Under the blades of a turbomolecular pump, a smooth spinning sleeve drags the gas on towards a backing line at up to 5 mbar. The fixed ring round that sleeve is wanted here. Sizes are in mm, heights from the deck on which it stands.

- Sleeve: 88 across, lower edge at 2. It turns at 51,600 rpm, anticlockwise seen from above. Its radius grows by 0.16, a knock shifts it by 0.15, and its mount may sit 0.02 off the centre of the surrounding bore.
- Gas arrives from the lowest blade row, 102.5 across at 38.5 to 42.8, and must leave under the sleeve's edge.
- Surrounding bore: 111.
- On top, at 43.5, lies a stator disc's rim, 107.7 across. The ring above it has a skirt, bore 108, that reaches down to 42 and must be centred.
- The force of six M5 screws passes down through the part.
- Quantity: 1,500 a year.

A smooth sleeve only swirls the gas; grooves in the fixed wall turn the swirl into downward flow. With the rotor turning anticlockwise, that takes a left-hand thread. There are nine grooves with a 63 mm lead, each 5 mm wide along the axis with 2 mm lands. They are 3.2 mm deep at the top and 1 mm at the deck, because the gas needs less room as it is compressed.

The bore is 88.9 mm. That is a gap of 0.45 mm at rest. The ring is 110.92 mm across, so it may itself sit 0.04 mm off centre in its bore, which leaves 0.45 − 0.16 − 0.15 − 0.02 − 0.04 = 0.08 mm in the worst case.

The ring is turned from 6061 and the grooves are chased, so they run out at both ends. The tall lands would end in a feather at the top; nine plunge cuts, 1.2 mm deep, take it off. Thin edges at the bottom still need deburring.

Above the thread the bore widens to 104 mm, which clears the blades by 0.75 mm. A step 107.8 mm across centres the next ring's skirt.

The part in build123d (millimetres):

```python
"""Drag stator. The deck on which it stands is at z = 70, so heights here are 70 more than in the brief."""

from collections import namedtuple
from itertools import accumulate
from math import atan, cos, degrees, radians, sin
from build123d import *

DOWN = (Align.CENTER, Align.CENTER, Align.MAX)
EDGE = 0.5  # chamfer on turned edges
PLAY = 0.04  # off the radius of what slips into a bore
DECK_Z = 70
Stage = namedtuple("Stage", "pitch root vanes tilt blade")  # height of a stage, root radius, vanes a half, their angle, height of a blade row
LOW, MID, TOP = Stage(8.5, 40, 17, 20, 4.2), Stage(11, 32, 17, 28, 5.9), Stage(13.5, 25, 15, 35, 7.2)
STAGES = (LOW, MID, MID, TOP, TOP)
RING_R, DISC_R, STACK_R, STACK_Z, STEP = 52, 54, 55.5, 113.5, 2
*DISC_Z, SHOULDER_Z = accumulate((s.pitch for s in STAGES), initial=STACK_Z)
DRUM_R1 = 44
Thread = namedtuple("Thread", "r depth taper width lead starts left")  # depth at the deck, and what it gains with each mm upward
OUTER_GAP = 0.45
DRAG_TOP = 106
OUTER_THREAD = Thread(DRUM_R1 + OUTER_GAP, 1, 0.06, 5, 63, 9, True)  # pumps down
BLUNT_D, BLUNT_DEPTH = 6, 1.2  # a plunge cut takes the feather off each tall land where it runs out
DRAG_STATOR = ([(STACK_R - EDGE, DECK_Z), (STACK_R - PLAY, DECK_Z + EDGE), (STACK_R - PLAY, DISC_Z[0] - STEP), (DISC_R - 0.1, DISC_Z[0] - STEP), (DISC_R - 0.1, DISC_Z[0])],
               [(OUTER_THREAD.r, DECK_Z), (OUTER_THREAD.r, DRAG_TOP), (RING_R - 2, DRAG_TOP), (RING_R, DRAG_TOP + 2), (RING_R, DISC_Z[0])])


def turned(outside, inside):
    with BuildPart() as p:
        with BuildSketch(Plane.XZ):
            Polygon(*outside, *(inside[::-1] or [(0, outside[-1][1]), (0, outside[0][1])]), align=None)
        revolve(axis=Axis.Z)
    return p.part


def around(r, count, start=0):
    return [(r * cos(radians(start + 360 * k / count)), r * sin(radians(start + 360 * k / count))) for k in range(count)]


def thread_grooves(thread, z0, z1):
    """The pumping grooves of a drag thread, running out at both ends."""
    z0, over, cone = z0 - thread.width, 4 if thread.depth > 0 else -2, atan(thread.taper)
    floor = thread.r + thread.depth - thread.taper * thread.width
    with BuildPart() as p:
        with BuildLine():
            Helix(thread.lead / cos(cone), z1 - z0 + thread.width, floor, center=(0, 0, z0), cone_angle=degrees(cone), lefthand=thread.left)
        with BuildSketch(Plane.XZ), Locations((floor - over / 2, z0)):
            Rectangle(abs(over), thread.width)
        sweep(is_frenet=True)
    return [Rot(0, 0, 360 * k / thread.starts) * p.part for k in range(thread.starts)]


LAND_ENDS = around(OUTER_THREAD.r + 1.5, OUTER_THREAD.starts, -360 * (DRAG_TOP - DECK_Z + (OUTER_THREAD.width - EDGE) / 2) / OUTER_THREAD.lead)

with BuildPart() as p:
    add(turned(*DRAG_STATOR))
    add(thread_grooves(OUTER_THREAD, DECK_Z, DRAG_TOP), mode=Mode.SUBTRACT)
    with Locations(*[(x, y, DRAG_TOP) for x, y in LAND_ENDS]):
        Cylinder(BLUNT_D / 2, BLUNT_DEPTH, align=DOWN, mode=Mode.SUBTRACT)

result = p.part
```
